A captive nut closes the face joint of a gas adapter, and is undone often. All positions are from the sealing face with the joint closed; "behind" is toward the adapter.

- It screws onto a 316 male body, 9/16-18 UNF, whose end lies at the face.
- It pulls a 316 gland head, 12.5 mm across and 4.8 long, from behind. The head's rear edge is broken by 0.2 mm, and a 0.4 mm fillet leads to a 7.7 mm neck.
- Slid back, its rear stops on a 45° cone that reaches 8.4 mm diameter 20.5 mm behind the face. Its mouth must then be at least 3 mm behind the face.
- Helium must reach the closed joint from outside.
- The pull is 5.1 kN, at up to 204 °C.
- It is turned with a standard inch spanner.
- 5,000 are needed a year.

The stop and the 3 mm retreat cap the length at 17.5 mm. I use 16.8: 9.5 ahead of the face, the 4.8 mm head, and a 2.5 mm end wall. In shear around the head that wall sees 5,100/(π × 12.1 × 2.5) = 54 MPa.

It is turned from 11/16 in hexagon bar, strain-hardened 316, so the flats come with the stock. A round collar finishes the rear.

The thread is 8.4 mm long, with a 14.5 mm relief behind it for the tool. Two 1.5 mm ports are drilled through opposite flats into that relief, level with the joint, to let helium in. About 94 mm² of metal remains there, again 54 MPa.

The neck hole is 8.0 mm, and its 0.4 mm chamfer clears the gland's fillet. Since 316 galls on 316 and this joint is opened often, the inside is silver plated, 5 µm thick, thread and shoulder included.

The model, in OpenSCAD:

```openscad
// Female nut. z runs from its mouth toward the adapter;
// with the joint closed, the sealing face lies at z = 9.5.

$fn = 96;

SEAL_THREAD = 14.29;
SEAL_MINOR = 12.9;
EDGE = 0.2;
NUT_BEVEL = 65;
NUT_FLATS = 17.46;
NUT_HEX_LENGTH = 13.8;
NUT_LENGTH = 16.8;
NUT_COLLAR = 17.1;
NUT_MOUTH = 15.2;
NUT_THREAD_LENGTH = 8.4;
NUT_RELIEF = 14.5;
NUT_RELIEF_WIDTH = 3;
NUT_DEPTH = 14.3;  // to the shoulder that pulls the gland
NUT_HOLE = 8;  // clears the neck and its fillet
NUT_HOLE_CHAMFER = 0.4;
PORT = 1.5;  // leak-test port, level with the seal face when made up
PORT_AT = 9.5;
eps = 0.01;

// Length of a cone between two diameters, at an angle to the axis.
function taper(large, small, angle = 45) = (large - small) / 2 / tan(angle);

// A hexagon's size across its corners.
function corners(flats) = flats / cos(30);

// A solid turned about z, from [diameter, z] corners.
module turned(points) {
    rotate_extrude()
        polygon([for (p = points) [p[0] / 2, p[1]]]);
}

// Hexagon bar, its corners bevelled down to a round face at each end,
// with the round collar behind it.
module body() {
    over = corners(NUT_FLATS) + 1;
    bevel = taper(over, NUT_COLLAR, NUT_BEVEL);
    intersection() {
        translate([0, 0, -eps])
            cylinder(d = corners(NUT_FLATS), h = NUT_LENGTH + 2 * eps, $fn = 6);
        turned([
            [0, 0],
            [NUT_COLLAR, 0],
            [over, bevel],
            [over, NUT_HEX_LENGTH - bevel],
            [NUT_COLLAR, NUT_HEX_LENGTH],
            [NUT_COLLAR, NUT_LENGTH - EDGE],
            [NUT_COLLAR - 2 * EDGE, NUT_LENGTH],
            [0, NUT_LENGTH]
        ]);
    }
}

// Chamber for the gland head, thread and relief, and the hole behind it
module bore() {
    relief_end = NUT_THREAD_LENGTH + NUT_RELIEF_WIDTH;
    turned([
        [0, -eps],
        [NUT_MOUTH, -eps],
        [NUT_MOUTH, 0],
        [SEAL_THREAD, taper(NUT_MOUTH, SEAL_THREAD)],
        [SEAL_THREAD, NUT_THREAD_LENGTH],
        [NUT_RELIEF, NUT_THREAD_LENGTH],
        [NUT_RELIEF, relief_end],
        [SEAL_MINOR, relief_end],
        [SEAL_MINOR, NUT_DEPTH],
        [NUT_HOLE + 2 * NUT_HOLE_CHAMFER, NUT_DEPTH],
        [NUT_HOLE, NUT_DEPTH + NUT_HOLE_CHAMFER],
        [NUT_HOLE, NUT_LENGTH - EDGE],
        [NUT_HOLE + 2 * EDGE, NUT_LENGTH],
        [NUT_HOLE + 2 * EDGE, NUT_LENGTH + eps],
        [0, NUT_LENGTH + eps]
    ]);
}

difference() {
    body();
    bore();
    translate([0, 0, PORT_AT])
        rotate([90, 0, 0])
            cylinder(d = PORT, h = corners(NUT_FLATS), center = true);
}
```
